This is the upper half of a hinged paint tin. Opened 180 degrees, it must lie level on the table and serve for mixing three shades of 2 ml each. Sizes are for the shut tin, from table level under its centre, front at -y.

The base's curled rim is 220 x 86.4 mm, corners R10, crown at z 8. Its front lip is 20 mm wide, 16 at the tip, and reaches y -44.4. The lip's rolled edge has radius 0.6, centred at y -43.8, z 6.0. Catch there: a thumb should open it with 5 to 15 N.

The hinge is a fixed 2 mm wire at y 43.3, z 8. The base's seven knuckles, 13.8 long and 2.6 across, sit at x 0, ±28.2, ±56.4 and ±84.6. The contents reach z 10.8.

Stay within 250 x 105 mm, and 18 mm high. Paint water wets it daily. We need 50,000 a year.

To lie level, the lid must reach as far from the hinge axis as the axis stands above the table: 8 mm. That is 7.1 mm to its top plus 0.9 mm of well. Four wells of 46 x 66 mm hold about 2.5 ml each.

It is drawn from 0.3 mm tinplate, bought lacquered. Wells and nib stay within three sheet thicknesses, with rounded roots, so the sheet can stretch into them.

A shoulder lands on the base's rim, and a curled skirt passes outside it with 0.3 mm of play. At the hinge the shoulder keeps 0.2 mm clear, so the front lands first. Six knuckles with a 2.2 mm bore turn on the wire.

In the middle of the front the skirt swells round the lip and runs deeper, to carry a 0.9 mm high nib that reaches 0.8 mm under it. Below the nib, the edge runs out as a thumb tab. I estimate 4.4 to 5.2 N to open, which at low friction falls short of the 5 N asked and is to be tested.

CAD program (CadQuery, mm):

```python
"""Lid. Lies open side up, like the base; z = 0 is the outside of its flat top, and the wells reach below it."""

from math import acos, atan2, cos, degrees, radians, sin, sqrt, tan
import cadquery as cq

T = 0.3
LENGTH, WIDTH, CORNER_R = 220, 86.4, 10  # over the curled rim
BASE_H, FLOOR_R = 8, 0.9
CURL_R, CURL_ARC = 0.6, 270
IN_L, IN_W, IN_R = LENGTH - 4 * CURL_R, WIDTH - 4 * CURL_R, CORNER_R - 2 * CURL_R
CORNER_X, CORNER_Y = LENGTH / 2 - CORNER_R, WIDTH / 2 - CORNER_R
KNUCKLES, KNUCKLE_PITCH, KNUCKLE_GAP, KNUCKLE_ARC = 13, 14.1, 0.3, 310
WIRE_D = 2
WIRE_PLAY = 0.2
RELIEF = 1.5  # a wall is cut back this far beside the other shell's knuckles
KNUCKLE_L, HINGE_L = KNUCKLE_PITCH - KNUCKLE_GAP, KNUCKLES * KNUCKLE_PITCH
KNUCKLE_X = [(i - KNUCKLES // 2) * KNUCKLE_PITCH for i in range(KNUCKLES)]
BASE_KNUCKLE_R, LID_KNUCKLE_R = WIRE_D / 2 + T, (WIRE_D + WIRE_PLAY) / 2 + T
HINGE_Y = IN_W / 2 + BASE_KNUCKLE_R
WELLS, WELL_PITCH, WELL_L, WELL_W, WELL_CORNER_R = 4, 51, 46, 66, 6  # mixing wells
WELL_H, WELL_DRAFT, WELL_R = 0.9, 50, 1
LID_H = BASE_H - WELL_H  # from its top to the hinge's axis: open, it lies level on its wells
LID_PLAY, LID_SKIRT, SHOULDER_R = 0.3, 3, 0.6  # round the base's rim; below its crown, to the curl; inside
SKIRT_X, SKIRT_Y = LENGTH / 2 + LID_PLAY, -WIDTH / 2 - LID_PLAY  # the skirt's inner face, at the side and the front
RIM_GAP = 0.2  # at the hinge, so that the shoulder lands at the front first
SHOULDER_Z, LID_REAR = LID_H - RIM_GAP, HINGE_Y - LID_KNUCKLE_R
CURL_END, SKIRT_END = 20, 45  # degrees into the rear corners, where they run out to clear the base
RUN_OUT = [CORNER_Y + (CORNER_R + LID_PLAY + T) * sin(radians(a)) for a in (CURL_END, SKIRT_END)]
LIP_OUT = 1.2
LIP_SLOPE = 50  # it brings the nib clear of the lid's shoulder
TAB_W, TAB_TIP_W, TAB_OUT, TAB_SLOPE = 18, 14, 2.8, 45  # it rises from the table
HOOD_W, HOOD_TIP_W, HOOD_R, HOOD_PLAY = 26, 20, 3, 0.1  # the skirt swells round the lip
HOOD_Y = -WIDTH / 2 - LIP_OUT - HOOD_PLAY
NIB_L, NIB_R, CATCH, PRELOAD = 10, 1.1, 0.8, 0.3  # how far it reaches under the lip, and presses on it when shut; the hinge's play comes off both
NIB_Z = SHOULDER_Z + CURL_R + LIP_OUT * tan(radians(LIP_SLOPE)) + sqrt((NIB_R + CURL_R) ** 2 - (NIB_R + CURL_R - CATCH + PRELOAD) ** 2)
NIB_H, NIB_ROOT_R, NIB_LAND = HOOD_PLAY + CATCH, 1, 3 * T  # the land is flat sheet before the tab's bend
TAB_Z = NIB_Z + sqrt((NIB_R + NIB_ROOT_R) ** 2 - (NIB_R + NIB_ROOT_R - NIB_H) ** 2) + NIB_LAND
DIP_W, DIP_TOP_W, DIP_R = 40, 100, 50  # the skirt's edge dips to the tab, so that the base can still be held at its ends


def polar(x, y, radius, angle):
    """The point at this angle on a circle about x, y."""
    return x + radius * cos(radians(angle)), y + radius * sin(radians(angle))


def ramp(start, end, radius):
    """Ends of the two bends in a line that runs level, slants from start to end and runs level again."""
    slant = atan2(end[1] - start[1], end[0] - start[0])
    run = radius * tan(abs(slant) / 2)
    dx, dy = run * cos(slant), run * sin(slant)
    return [
        (start[0] - run, start[1]),
        (start[0] + dx, start[1] + dy),
        (end[0] - dx, end[1] - dy),
        (end[0] + run, end[1]),
    ]


def curl(plane, radius, arc):
    """Section of an edge that rises at the origin and is rolled over toward +x."""
    bore = radius - T
    return (
        cq.Workplane(plane)
        .threePointArc(polar(radius, 0, radius, 180 - arc / 2), polar(radius, 0, radius, 180 - arc))
        .lineTo(*polar(radius, 0, bore, 180 - arc))
        .threePointArc(polar(radius, 0, bore, 180 - arc / 2), (T, 0))
        .close()
    )


def wall_plane(x, y, z):
    """Cuts across the long wall whose inner face is at y: x points out, y up."""
    return cq.Plane(origin=(x, y, z), xDir=(0, y, 0), normal=(y, 0, 0))


def make_knuckles(height, radius, places):
    """Tabs of a rear wall, rolled about an axis at this height."""
    plane = wall_plane(0, HINGE_Y - radius, height)
    root = cq.Workplane(plane).moveTo(T / 2, -RELIEF / 2).rect(T, RELIEF).extrude(KNUCKLE_L / 2, both=True)
    knuckle = curl(plane, radius, KNUCKLE_ARC).extrude(KNUCKLE_L / 2, both=True).union(root)
    return cq.Workplane().pushPoints([(x, 0) for x in places]).eachpoint(lambda at: knuckle.val().moved(at))


def make_dent(length, radius, height, inset, root_r):
    """Pressed down through a sheet that lies on z = 0, with rounded roots: its crown (inset 0) or its hollow (inset T)."""
    flank = acos(1 - height / (radius + root_r))
    half_w, top = (radius + root_r) * sin(flank), T + inset / 2
    section = (
        cq.Workplane("YZ", origin=(length / 2, 0, 0))
        .moveTo(0, top)
        .lineTo(half_w, top)
        .lineTo(half_w, inset)
        .threePointArc(
            polar(half_w, -root_r, root_r + inset, 90 + degrees(flank) / 2),
            polar(half_w, -root_r, root_r + inset, 90 + degrees(flank)),
        )
        .tangentArcPoint((0, inset - height), relative=False)
        .close()
    )
    dent = section.revolve(180, (0, 0, 0), (0, -1, 0))
    dent = dent.union(section.toPending().extrude(-length, combine=False))
    return dent.union(dent.rotate((0, 0, 0), (0, 0, 1), 180))


def make_lip(y, z, width, tip_w, out, slope):
    """Where a front wall's edge, at y and z, runs on outward and back before it is rolled."""
    rim, tip = y - 2 * CURL_R, y - 2 * CURL_R - out
    bore = CURL_R - T
    bend, roll = (CURL_R, 0), (CURL_R + out, -out * tan(radians(slope)))
    crest = 90 - slope
    end = crest - CURL_ARC
    lip = (
        cq.Workplane(wall_plane(0, y, z))
        .threePointArc(polar(*bend, CURL_R, (180 + crest) / 2), polar(*bend, CURL_R, crest))
        .lineTo(*polar(*roll, CURL_R, crest))
        .threePointArc(polar(*roll, CURL_R, (crest + end) / 2), polar(*roll, CURL_R, end))
        .lineTo(*polar(*roll, bore, end))
        .threePointArc(polar(*roll, bore, (crest + end) / 2), polar(*roll, bore, crest))
        .lineTo(*polar(*bend, bore, crest))
        .threePointArc(polar(*bend, bore, (180 + crest) / 2), (T, 0))
        .close()
        .extrude(width / 2, both=True)
    )
    corner = cq.Workplane().polyline([(tip_w / 2, tip), (width / 2, tip), (width / 2, rim)]).close().extrude(2 * z)
    return lip.cut(corner).cut(corner.mirror("YZ"))


def skirt_outline(grow):
    """Plan of the lid's skirt with its hood: the inner face (grow 0) or the outer (grow T)."""
    slant = atan2(SKIRT_Y - HOOD_Y, (HOOD_W - HOOD_TIP_W) / 2)
    spread = grow * tan(slant / 2)
    half = [
        (HOOD_TIP_W / 2 + spread, HOOD_Y - grow),
        (HOOD_W / 2 + spread, SKIRT_Y - grow),
        (SKIRT_X + grow, SKIRT_Y - grow),
        (SKIRT_X + grow, -SKIRT_Y + grow),
    ]
    return (
        cq.Sketch()
        .polygon(half + [(-x, y) for x, y in reversed(half)] + half[:1])
        .vertices("not (<X or >X or <Y)")
        .fillet(HOOD_R - grow)
        .reset()
        .vertices("<Y")
        .fillet(HOOD_R + grow)
        .reset()
        .vertices("<X or >X")
        .fillet(CORNER_R + LID_PLAY + grow)
        .reset()
    )


def fillet_openings(form, radius):
    """Rounds the inner outlines of the second level face from below."""
    level = form.faces("|Z").faces(">Z[1]")
    return level.newObject(level.val().innerWires()).edges().fillet(radius)


def make_lid_form(grow, height):
    """The solid within the drawn lid's inner face (grow 0) or outer face (grow T)."""
    out = grow + LID_REAR - IN_W / 2
    pan = (
        cq.Workplane(origin=(0, 0, T - grow))
        .rect(IN_L + 2 * out, IN_W + 2 * out)
        .extrude(height - T + grow)
        .edges("|Z")
        .fillet(IN_R + out)
        .faces("<Z")
        .edges()
        .fillet(FLOOR_R + grow)
    )
    skirt = (
        cq.Workplane(origin=(0, 0, SHOULDER_Z - grow))
        .placeSketch(skirt_outline(grow))
        .extrude(height - SHOULDER_Z + grow)
        .faces("<Z")
        .edges()
        .fillet(SHOULDER_R + grow)
    )
    form = fillet_openings(pan.union(skirt), SHOULDER_R + T - grow)
    # the rear wall runs straight on into the knuckles
    form = form.cut(
        cq.Workplane(origin=(0, LID_REAR + grow, 0)).box(2 * LENGTH, WIDTH, 4 * height, centered=(True, False, True))
    )
    spread = grow * tan(radians(45 - WELL_DRAFT / 2))
    mouth = (
        cq.Sketch()
        .rect(WELL_L + 2 * spread, WELL_W + 2 * spread)
        .vertices()
        .fillet(WELL_CORNER_R + spread)
        .reset()
    )
    well = cq.Workplane().placeSketch(mouth).extrude(-WELL_H, taper=WELL_DRAFT)
    wells = (
        cq.Workplane(origin=(0, 0, T - grow))
        .rarray(WELL_PITCH, 1, WELLS, 1)
        .eachpoint(lambda at: well.val().moved(at))
    )
    form = form.union(wells).faces("<Z").edges().fillet(WELL_R + grow)
    return fillet_openings(form, WELL_R + T - grow)


# the lid, apart from its knuckles
wall_h = SHOULDER_Z + LID_SKIRT
hood = ramp((HOOD_TIP_W / 2, HOOD_Y), (HOOD_W / 2, SKIRT_Y), HOOD_R)
dip = ramp((DIP_W / 2, TAB_Z), (DIP_TOP_W / 2, wall_h), DIP_R)
above_dip = (
    cq.Workplane("XZ")
    .moveTo(hood[-1][0], TAB_Z)
    .lineTo(*dip[0])
    .tangentArcPoint(dip[1], relative=False)
    .lineTo(*dip[2])
    .tangentArcPoint(dip[3], relative=False)
    .lineTo(LENGTH, wall_h)
    .lineTo(LENGTH, 2 * TAB_Z)
    .close()
    .extrude(WIDTH, both=True)
)
behind = (
    cq.Workplane("YZ")
    .polyline([(RUN_OUT[0], wall_h), (RUN_OUT[1], SHOULDER_Z), (HINGE_Y, SHOULDER_Z), (HINGE_Y, TAB_Z), (RUN_OUT[0], TAB_Z)])
    .close()
    .extrude(LENGTH, both=True)
)
lid = (
    make_lid_form(T, TAB_Z)
    .cut(make_lid_form(0, TAB_Z))
    .cut(above_dip)
    .cut(above_dip.mirror("YZ"))
    .cut(behind)
)

# rim: from the thumb tab to a rear corner, straight runs and bends by turns
points = [(TAB_W / 2, HOOD_Y, TAB_Z)]
points += [(x, y, TAB_Z) for x, y in hood]
points += [(x, SKIRT_Y, z) for x, z in dip]
points += [
    (CORNER_X, SKIRT_Y, wall_h),
    (SKIRT_X, -CORNER_Y, wall_h),
    (SKIRT_X, CORNER_Y, wall_h),
    (*polar(CORNER_X, CORNER_Y, CORNER_R + LID_PLAY, CURL_END), wall_h),
]
points = [cq.Vector(*p) for p in points]
path = []
for a, b, c in zip(points[0::2], points[1::2], points[2::2]):
    path += [cq.Edge.makeLine(a, b), cq.Edge.makeTangentArc(b, b - a, c)]
rim = curl(wall_plane(TAB_W / 2, HOOD_Y, TAB_Z), CURL_R, CURL_ARC).sweep(
    cq.Wire.assembleEdges(path), transition="transformed"
)
lid = lid.union(rim).union(rim.mirror("YZ"))

# thumb tab and nib
lid = lid.union(make_lip(HOOD_Y, TAB_Z, TAB_W, TAB_TIP_W, TAB_OUT, TAB_SLOPE))
crown, hollow = [
    make_dent(NIB_L, NIB_R, NIB_H, inset, NIB_ROOT_R).rotate((0, 0, 0), (1, 0, 0), 90).translate((0, HOOD_Y, NIB_Z))
    for inset in (0, T)
]
lid = lid.union(crown).cut(hollow)

lid = lid.cut(cq.Workplane(origin=(0, HINGE_Y, LID_H)).box(HINGE_L + KNUCKLE_GAP, 2 * RELIEF, 2 * RELIEF))
lid = lid.union(make_knuckles(LID_H, LID_KNUCKLE_R, KNUCKLE_X[1::2]))

result = lid
```
